- Fixes a bevel wheel to the top of a robot's shank, so that a pinion in the thigh can bend the knee.
- Datum: knee axis, at the middle of the shank's width; left and up are positive.
- Shank fork: flat base at −42 mm, 8 mm thick, 50 mm deep fore and aft, with 70 mm between its cheeks. A 12 mm pilot stands 3 mm out of its middle.
- Knee shaft: 15 mm, passes through and turns relative to this piece.
- Bevel wheel: on the left, mounting face 9.5 mm from the datum. Spigot 20 mm across, 3 mm long; four M5 clearance holes and two 5 mm dowel holes on a 28 mm circle.
- The pinion's end sweeps past 20 mm from the knee axis.
- Load: up to 3.1 kN at the teeth, 27 mm from the axis.
- Two yearly.

Tooth force reaches the fork only through this piece, because the shaft runs free in its 16 mm bore. With the pinion on top, the upright's foot at −24 mm carries 3,100 × (27 + 24) = 158 N m. A section of 19 × 38 mm brings that to 35 MPa. I mill it from 7075 for its strong threads.

The barrel's 19 mm radius passes inside the pinion's sweep. Its left face has a 20 mm pilot bore, four M5 threads and two dowel holes, so dowels and not screws locate the wheel.

The base is 44 mm square and 8 mm thick, with a 12 mm pilot bore beneath. Four M5 screws come up from below on a 29 mm square. At peak each pulls 3,100 × 69 / (2 × 29) = 3.7 kN. Two 5 mm dowels keep the base from creeping.

The part in build123d (millimetres):

```python
"""Knee yoke. Stands on the fork's base, where a pilot and two dowels hold its bevel wheel true to the knee axis; the shaft passes through it."""

import math
from build123d import *

LEAD_IN = 0.5
DOWEL_GRIP = 0.02
PITCH = {3: 0.5, 4: 0.7, 5: 0.8, 6: 1, 8: 1.25, 10: 1.5}
SHAFT_D = 15
YOKE_W = 19
YOKE_R = 19
WHEEL_SPIGOT_D = 20
WHEEL_SEAT_DEPTH = 3.5
WHEEL_SCREW_R = 14
FORK_BASE_Z = -42
KNEE_YOKE_BASE, KNEE_YOKE_BASE_T, KNEE_SCREW_XY, KNEE_PILOT_D, KNEE_DOWEL_X = 44, 8, 14.5, 12, 16
DOWN = (Align.CENTER, Align.CENTER, Align.MAX)
CUT = Mode.SUBTRACT


def on(point, normal, x=None):
    """A place on a face, with Z pointing out of it."""
    return Plane(point, x_dir=x, z_dir=normal).location


def polar(radius, angle):
    return radius * math.cos(math.radians(angle)), radius * math.sin(math.radians(angle))


def circle_of(radius, count, start=0):
    return [polar(radius, start + 360 * k / count) for k in range(count)]


def square_of(half):
    return [(half, half), (-half, half), (-half, -half), (half, -half)]


def bore(d, depth):
    Cylinder(d / 2, depth, align=DOWN, mode=CUT)


def tapped(d, depth):
    """A blind thread, with the tap drill three pitches deeper."""
    bore(d, depth)
    bore(d - PITCH[d], depth + 3 * PITCH[d])


def lead_in(depth_d, size=LEAD_IN):
    """Chamfers the mouth of a bore."""
    Cone(depth_d / 2, depth_d / 2 + size, size, align=DOWN, mode=CUT)


def outline(corners, plane=Plane.XY):
    """A sketch through corners (x, y) or (x, y, radius)."""
    with BuildSketch() as sketch:
        points = [c[:2] for c in corners]
        area = sum(a[0] * b[1] - a[1] * b[0] for a, b in zip(points, points[1:] + points[:1]))
        Polygon(*(points if area > 0 else points[::-1]), align=None)
        for x, y, *radius in corners:
            if radius and radius[0]:
                fillet(sketch.vertices().sort_by_distance((x, y, 0))[0], radius[0])
    return plane * sketch.sketch


def wheel_seat(x):
    """The pilot, the four threads and the two dowel holes that take a bevel wheel, on a yoke's face at x."""
    with Locations(on((x, 0, 0), (x, 0, 0), (0, 0, 1))):
        bore(WHEEL_SPIGOT_D, WHEEL_SEAT_DEPTH)
        lead_in(WHEEL_SPIGOT_D)
        with Locations(*circle_of(WHEEL_SCREW_R, 4, 45)):
            tapped(5, 13)
        with Locations(*circle_of(WHEEL_SCREW_R, 2)):
            bore(5 - DOWEL_GRIP, YOKE_W)


base_top = FORK_BASE_Z + KNEE_YOKE_BASE_T
with BuildPart() as yoke:
    with BuildSketch(Plane.XY.offset(FORK_BASE_Z)):
        RectangleRounded(KNEE_YOKE_BASE, KNEE_YOKE_BASE, 4)
    extrude(amount=KNEE_YOKE_BASE_T)
    half = [(YOKE_R, 0), (YOKE_R, base_top + 10, 10), (KNEE_YOKE_BASE / 2, base_top)]
    extrude(outline(half + [(-c[0], *c[1:]) for c in half[::-1]], Plane.YZ), YOKE_W / 2, both=True)
    with Locations(on((0, 0, 0), (1, 0, 0))):
        Cylinder(YOKE_R, YOKE_W)
        Cylinder((SHAFT_D + 1) / 2, YOKE_W, mode=CUT)
    wheel_seat(YOKE_W / 2)
    with Locations(on((0, 0, FORK_BASE_Z), (0, 0, -1))):
        bore(KNEE_PILOT_D, 4)
        lead_in(KNEE_PILOT_D)
        with Locations(*square_of(KNEE_SCREW_XY)):
            bore(5, KNEE_YOKE_BASE_T)
    with Locations(*[(x, y, base_top) for x, y in circle_of(KNEE_DOWEL_X, 2)]):
        bore(5 + DOWEL_GRIP, KNEE_YOKE_BASE_T)

result = yoke.part
```
